Thirty of these a year tie the joints of prosthetic fingers together. Each joint swings from straight to 90 degrees.

Datum: the hinge axis, X along the finger when straight, Y along the axis, Z out of the finger's back. The joint closes toward -Z. On each side is a slot on the mid-plane, 12.2 mm wide, 1.8 high and 14.2 deep from the hinge, with end corners of 1.5 mm radius. Within 3 mm of the hinge the part is free to bend. One 2.2 mm screw crosses each slot, at X -10.3, Y 3.5 and at X 10.3, Y -3.5.

Round heads beside the part carry the tendon's squeeze, side loads and twist, so it only has to keep the joint from coming apart. An elastic cord opens the joint with 28 N mm, and this part may use up no more than 10 of that. It meets grease and sweat, and must be replaceable with a screwdriver.

Low bending stiffness and easy replacement are what matter, so a plain strip will do. I cut it from 1.5 mm polyurethane sheet of 70 Shore A, which stands sweat and tearing. It needs no mould.

It is 12 mm wide, with 0.1 mm of play at each edge and 0.15 above and below, so it slips in dry. The end corners follow the slot's 1.5 mm radius, and a 2.4 mm hole in each tab takes the screw.

The free part is heat-set to a 60 degree bend, 5.4 mm long on its middle plane. At worst it is then unbent by 60 degrees: 0.75 × 1.05 / 5.4 = 14.6 % strain. It is also stretched a little, as the screws of a straight joint are 20.6 mm apart and its holes 20.04 along the strip: less 0.2 of play in the holes, 0.36 / 20 = 1.8 %, so about 16 % in all. A flat strip bent to 90 would see 0.75 × 1.57 / 6 = 20 %.

Stiffness is about 4 N mm a radian, so straightening it takes about 4 N mm, well inside the 10 allowed.

The model, in CadQuery:

```python
"""Finger flexure."""

import math
import cadquery as cq

FINGERS = {
    "Index": ((111, 30, 2), 3, 18, 34, 38, 60),
    "Middle": ((114, 8.5, 3.5), -4, 19, 34, 41, 60),
    "Ring": ((108, -13, 2.5), 0, 18, 34, 39, 60),
    "Little": ((96.5, -33, 1), -8, 15.5, 31, 35, 45)}
THUMB_BEND = 3
FLEX_T, FLEX_FREE = 1.5, 3  # thickness, free length each side of the pivot
FLEXURES = {"Finger": FINGERS["Index"][5], "Little": FINGERS["Little"][5], "Thumb": THUMB_BEND}  # the bend to which each is formed
TAB_W = 12
TAB_END = 14
TAB_CORNER = 1.5
TAB_HOLE = 2.4
TAB_SCREW = (10.3, -3.5)


def flexure_arc(kind):
    bend = math.radians(FLEXURES[kind])
    radius = FLEX_FREE / math.tan(bend / 2)
    return radius, radius * bend


kind = "Finger"

bend = FLEXURES[kind]
radius = flexure_arc(kind)[0]
flexure = (
    cq.Workplane("YZ", origin=(-FLEX_FREE, 0, 0))
    .rect(TAB_W, FLEX_T)
    .revolve(bend, (0, -radius), (1, -radius))
)
tab = (
    cq.Workplane("XY")
    .box(TAB_END - FLEX_FREE, TAB_W, FLEX_T)
    .translate(((TAB_END + FLEX_FREE) / 2, 0, 0))
    .edges("|Z and >X")
    .fillet(TAB_CORNER)
    .faces(">Z")
    .workplane(origin=(0, 0, 0))
    .moveTo(*TAB_SCREW)
    .hole(TAB_HOLE)
)
flexure = (
    flexure
    .union(tab.rotate((0, 0, 0), (0, 0, 1), 180))
    .union(tab.rotate((0, 0, 0), (0, 1, 0), bend))
)

result = flexure
```
